- Links two steel hubs, one on a motor and one on a gear reducer, and lets the motor be pulled away along the axis.
- Datum: the middle of the gap between the hubs.
- The hub faces are 5.55 apart. Each hub is 14.3 wide and has 24 external teeth, module 1.5, 20° pressure angle, 39 outside and 32.25 at the root, 0.15 thin at the pitch circle. At the end facing the other hub, a 90° vee 2.5 deep in each gap points the teeth.
- The sleeve must stay between the hubs by itself.
- The shafts may be slightly out of line.
- The teeth have to find their mesh blind as the motor slides in.
- It carries 4.1 N·m at 1,750 rpm, in both directions, with no lubricant, inside a warm bell.
- 4,000 a year.

Running dry against steel, with small errors to take up, suits nylon. At this volume PA6 can be injection moulded, teeth and all.

The sleeve is 28 long and 45 across at the middle. A ridge 3.5 thick inside stands between the hubs and leaves about 1 of float each way, so nothing else needs to hold it. The teeth cover 11.2 of each hub.

The mould parts at the ridge. The outside is drafted 2° to both ends, and the teeth open by 0.7° toward each mouth. Play at the pitch circle is therefore 0.3 by the ridge and 0.6 at the mouth, which lets the hubs tilt a little. Over the hub teeth the wall is 2.1 to 2.6, even enough to mould well.

Vees in both end faces point the teeth. The hub's teeth are pointed too, so neither has a flat end to stop the other, and they slip into the hub's gaps. The hubs pass 228 N in all to 24 teeth, so stress is low.

CAD program (FreeCAD, mm):

```python
"""Coupling sleeve."""

import math
import FreeCAD as App
import Part
from FreeCAD import Vector

PRESSURE_ANGLE = 20
DRAFT = 2
HUB_MODULE = 1.5
HUB_TEETH = 24
SLEEVE_D, SLEEVE_LENGTH, SLEEVE_RIDGE, SLEEVE_PLAY, SLEEVE_DRAFT = 45, 28, 3.5, 0.3, 0.7
POINT = 2.5  # depth of the vees that point the teeth

ORIGIN = Vector(0, 0, 0)
X_AXIS = Vector(1, 0, 0)
Z_AXIS = Vector(0, 0, 1)


def tan(degrees):
    return math.tan(math.radians(degrees))


def polygon_face(points):
    return Part.Face(Part.makePolygon(points + points[:1]))


def turned(corners):
    """A solid of revolution about z through corners (diameter, z)."""
    section = polygon_face([Vector(d / 2, 0, z) for d, z in corners])
    return section.revolve(ORIGIN, Z_AXIS, 360)


def spline(points):
    curve = Part.BSplineCurve()
    curve.interpolate(points)
    return curve.toShape()


def gear_outline(z, module, teeth, thinning, tip_d, root_d):
    """Involute teeth at height z, the first one on +x."""
    pitch_r, alpha = module * teeth / 2, math.radians(PRESSURE_ANGLE)
    base_r = pitch_r * math.cos(alpha)

    def polar(r, angle):
        return Vector(r * math.cos(angle), r * math.sin(angle), z)

    def flank(r, tooth, side):
        phi = math.acos(min(base_r / r, 1))
        half = (math.pi * module / 2 - thinning) / (2 * pitch_r) + math.tan(alpha) - alpha - math.tan(phi) + phi
        return polar(r, 2 * math.pi * tooth / teeth + side * half)

    radii = [(root_d + (tip_d - root_d) * k / 5) / 2 for k in range(6)]
    edges = []
    for tooth in range(teeth):
        rising, falling = ([flank(r, tooth, side) for r in radii] for side in (-1, 1))
        tip = polar(tip_d / 2, 2 * math.pi * tooth / teeth)
        root = polar(root_d / 2, 2 * math.pi * (tooth + 0.5) / teeth)
        edges += [
            spline(rising),
            Part.Arc(rising[-1], tip, falling[-1]).toShape(),
            spline(falling[::-1]),
            Part.Arc(falling[0], root, flank(radii[0], (tooth + 1) % teeth, -1)).toShape(),
        ]
    return Part.Wire(edges)


HUB_PITCH_D = HUB_MODULE * HUB_TEETH
HUB_D = HUB_PITCH_D + 2 * HUB_MODULE


def vee(length):
    """A 90 degree groove along x in the face z = 0. One in each gap points the teeth, so that they find their mesh."""
    section = polygon_face([Vector(0, 0, -POINT), Vector(0, POINT, 0), Vector(0, -POINT, 0)])
    return section.extrude(Vector(length, 0, 0))


def sleeve_teeth():
    """The toothed room for one hub, drafted from the ridge to the mouth."""
    sections = []
    for z in (SLEEVE_RIDGE / 2, SLEEVE_LENGTH / 2):
        draft = 2 * (z - SLEEVE_RIDGE / 2) * tan(SLEEVE_DRAFT)
        sections.append(gear_outline(z, HUB_MODULE, HUB_TEETH, -SLEEVE_PLAY / 2 - draft, HUB_D + 2 * SLEEVE_PLAY + draft, HUB_PITCH_D - 2 * HUB_MODULE + 2 * SLEEVE_PLAY + draft))
    return Part.makeLoft(sections, True, True)


ridge_d = HUB_PITCH_D - 3 * HUB_MODULE
end_d = SLEEVE_D - SLEEVE_LENGTH * tan(DRAFT)
room = sleeve_teeth()
sleeve = turned([(ridge_d, -SLEEVE_LENGTH / 2), (end_d, -SLEEVE_LENGTH / 2), (SLEEVE_D, 0), (end_d, SLEEVE_LENGTH / 2), (ridge_d, SLEEVE_LENGTH / 2)])
sleeve = sleeve.cut(room).cut(room.mirror(ORIGIN, Z_AXIS))

groove = vee(-3 * HUB_MODULE).translated(Vector(HUB_D / 2 + SLEEVE_PLAY, 0, SLEEVE_LENGTH / 2))
vees = [groove.rotated(ORIGIN, Z_AXIS, 360 * k / HUB_TEETH) for k in range(HUB_TEETH)]
sleeve = sleeve.cut(vees).cut([v.rotated(ORIGIN, X_AXIS, 180) for v in vees])

result = sleeve
Part.show(result)
```
